Design the body that holds a servo motor's stator, joins its two end pieces and helps to shed about 400 W in still air. The datum is its front face on the shaft axis.

- Stator: steel, 130.25 mm outside, 203 mm long, its front end 34.5 mm behind the datum. It must hold 81 Nm up to 125 °C and be fitted with ovens that stop at 150 °C. It has a notch underneath, 5.2 mm wide, with its floor at 62.3 mm radius.
- End pieces: 268 mm apart, with spigots 7 mm long, 128.46 mm at the front and 130.46 mm at the rear. Eight screws each, at (±64.7, ±42) and (±42, ±64.7): M5 front, M4 rear. A 3 mm dowel at (29.7, -63.6) clocks the rear one.
- Four M10 mounting bolts at (±58.3, ±58.3) are tightened from behind.
- An M8 lifting eye is needed near the front.
- 3,000 a year; shorter versions will follow.

Shorter versions decide the process: one extruded 6063-T6 profile, sawn to length, serves them all and conducts heat well. Everything that the ends need must then lie in one constant section.

The section is 141 mm across, with ribs where the screws come, so both end pieces are held by short screws in blind threads. The corners are cut back to leave nearly 12 mm round each mounting bolt's axis. The upper face of one side rib takes the lifting eye, which has to be unscrewed to reach the mounting bolt beside it.

The stator seat is bored to 130 mm, 0.25 mm under the stack. At 150 °C the bore grows by about 0.4 mm and drops over it; about 0.09 mm of grip remains at 125 °C. The bore steps from 130.5 at the rear to 130 and then 128.5 mm, so the stack enters from behind and stops on a shoulder. A reamed hole underneath takes a 5 mm dowel that runs in the notch.

The M5 threads come within about 2 mm of the ribs' flanks.

The model, in build123d:

```python
"""Housing."""

import functools
import math
from build123d import *

FLANGE_T = 14
HOUSING_L = 268
HOUSING_HALF = 70.5
RIB_OUTER, RIB_INNER = 46.5, 35.3
CORNER_WALL = 53
GROOVE_X, GROOVE_Y = 65, 27.8
SIDE_FLAT = 16.3
RIB_SCREW = (64.7, 42)
FRONT_SEAT_D, STATOR_D, REAR_SEAT_D = 128.5, 130, 130.5
STATOR_PIN = (5, 8)
BELL_PIN = (3, 16)
PIN_GRIP = 0.02
EYE_X = -63
EYE_Z = -44
LEAD_IN = 0.5
COVER_SCREW = (63.6, 29.7)
LAMINATION_T, LAMINATIONS = 0.35, 580
STACK_L = LAMINATION_T * LAMINATIONS
STACK_MIDDLE = -150
HOUSING_Z = -FLANGE_T
STACK_FRONT, STACK_REAR = STACK_MIDDLE + STACK_L / 2, STACK_MIDDLE - STACK_L / 2
STATOR_PIN_Z = STACK_REAR + 8
BELL_PIN_AT, BELL_PIN_DEPTH = (COVER_SCREW[1], -COVER_SCREW[0]), BELL_PIN[1] / 2 + 1.5
COARSE = {2.5: 0.45, 3: 0.5, 4: 0.7, 5: 0.8, 8: 1.25, 12: 1.75}
FLANGE_TAP, BELL_TAP, EYE_TAP = (5, 13, 15), (4, 13, 15), (8, 12, 14)
DRILL_POINT, REAM_STOCK = 140, 0.2
HANGING = (Align.CENTER, Align.CENTER, Align.MAX)


def eight(spot):
    """A spot and its images in the axes and diagonals, counter-clockwise."""
    a, b = spot
    return [(a, b), (b, a), (-b, a), (-a, b), (-a, -b), (-b, -a), (b, -a), (a, -b)]


def all_round(quarter):
    """The corners of the first quadrant, mirrored into a whole outline."""
    upper = quarter + [(-x, y, r) for x, y, r in quarter[::-1]]
    return upper + [(x, -y, r) for x, y, r in upper[::-1]]


def profile(corners, plane=Plane.XY):
    """A face through corners (x, y) or (x, y, radius)."""
    points, runs = [Vector(c[0], c[1]) for c in corners], []
    for k, here in enumerate(points):
        radius = corners[k][2] if len(corners[k]) > 2 else 0
        back, on = (points[k - 1] - here).normalized(), (points[(k + 1) % len(points)] - here).normalized()
        half = math.radians(back.get_angle(on)) / 2
        reach, sag = radius / math.tan(half), radius / math.sin(half) - radius
        runs.append([here + back * reach, here + (back + on).normalized() * sag, here + on * reach] if radius else [here])
    edges = []
    for run, following in zip(runs, runs[1:] + runs[:1]):
        edges += [Edge.make_three_point_arc(*run)] if len(run) > 1 else []
        edges.append(Edge.make_line(run[-1], following[0]))
    return plane * Face(Wire(edges))


def section(corners):
    """A half section (radius, z) to revolve about z."""
    return profile(corners, Plane.XZ)


def point_of(diameter):
    return diameter / 2 / math.tan(math.radians(DRILL_POINT / 2))


@functools.cache
def tapped(thread, depth, full):
    """A blind tapped hole that runs down from z = 0."""
    core = round((thread - COARSE[thread]) * 20) / 20
    corners = [(0, 0), (thread / 2, 0), (thread / 2, -depth), (core / 2, -depth), (core / 2, -full), (0, -full - point_of(core))]
    return Solid.revolve(section(corners), 360, Axis.Z)


@functools.cache
def drilled(diameter, depth):
    """A blind hole that runs down from z = 0."""
    return Solid.revolve(section([(0, 0), (diameter / 2, 0), (diameter / 2, -depth), (0, -depth - point_of(diameter))]), 360, Axis.Z)


def from_behind(spots, z):
    """Places on a face that looks toward -z."""
    return [Location((x, y, z), (180, 0, 0)) for x, y in spots]


def on_top(x, y, z):
    """A place on a face that looks up, its x toward the shaft end."""
    return Location(Plane((x, y, z), x_dir=(0, 0, 1), z_dir=(0, 1, 0)))


def from_below(y, z):
    """A place on the motor's middle plane that looks down."""
    return Location((0, y, z), (90, 0, 0))


def housing_corners(half=HOUSING_HALF, grow=0, grooved=True):
    groove = [(half, SIDE_FLAT, 3), (GROOVE_X, GROOVE_Y, 1.5), (half, RIB_INNER, 1)] if grooved else []
    rib, wall = RIB_OUTER + grow, CORNER_WALL + grow / 2
    return all_round(groove + [(half, rib, 2), (wall, rib, 4), (rib, wall, 4), (rib, HOUSING_HALF + grow, 2.5)])


def housing_bore():
    """Radius and z from the rear: spigot seat, stator seat, the stator's shoulder, spigot seat."""
    rear, stator, front = REAR_SEAT_D / 2, STATOR_D / 2, FRONT_SEAT_D / 2
    start, shoulder = STACK_REAR - HOUSING_Z, STACK_FRONT - HOUSING_Z
    return [(rear + LEAD_IN, -HOUSING_L), (rear, 1.5 - HOUSING_L), (rear, start - 2), (stator, start - 1), (stator, shoulder),
            (front, shoulder), (front, -1.5), (front + LEAD_IN, 0)]


with BuildPart() as housing:
    extrude(profile(housing_corners()), amount=HOUSING_L, dir=(0, 0, -1))
    revolve(section([(0, -HOUSING_L), *housing_bore(), (0, 0)]), Axis.Z, mode=Mode.SUBTRACT)
    with Locations(eight(RIB_SCREW)):
        add(tapped(*FLANGE_TAP), mode=Mode.SUBTRACT)
    with Locations(from_behind(eight(RIB_SCREW), -HOUSING_L)):
        add(tapped(*BELL_TAP), mode=Mode.SUBTRACT)
    with Locations(on_top(EYE_X, RIB_OUTER, EYE_Z - HOUSING_Z)):
        add(tapped(*EYE_TAP), mode=Mode.SUBTRACT)
    with Locations(from_below(-HOUSING_HALF, STATOR_PIN_Z - HOUSING_Z)):  # reamed for the stator's dowel
        Cylinder((STATOR_PIN[0] - PIN_GRIP) / 2, STATOR_PIN[1], align=HANGING, mode=Mode.SUBTRACT)
    with Locations(from_behind([BELL_PIN_AT], -HOUSING_L)):  # reamed for the end bell's dowel
        add(drilled(BELL_PIN[0] - PIN_GRIP, BELL_PIN_DEPTH), mode=Mode.SUBTRACT)
        add(drilled(BELL_PIN[0] - REAM_STOCK, BELL_PIN_DEPTH + 1), mode=Mode.SUBTRACT)

result = housing.part
```
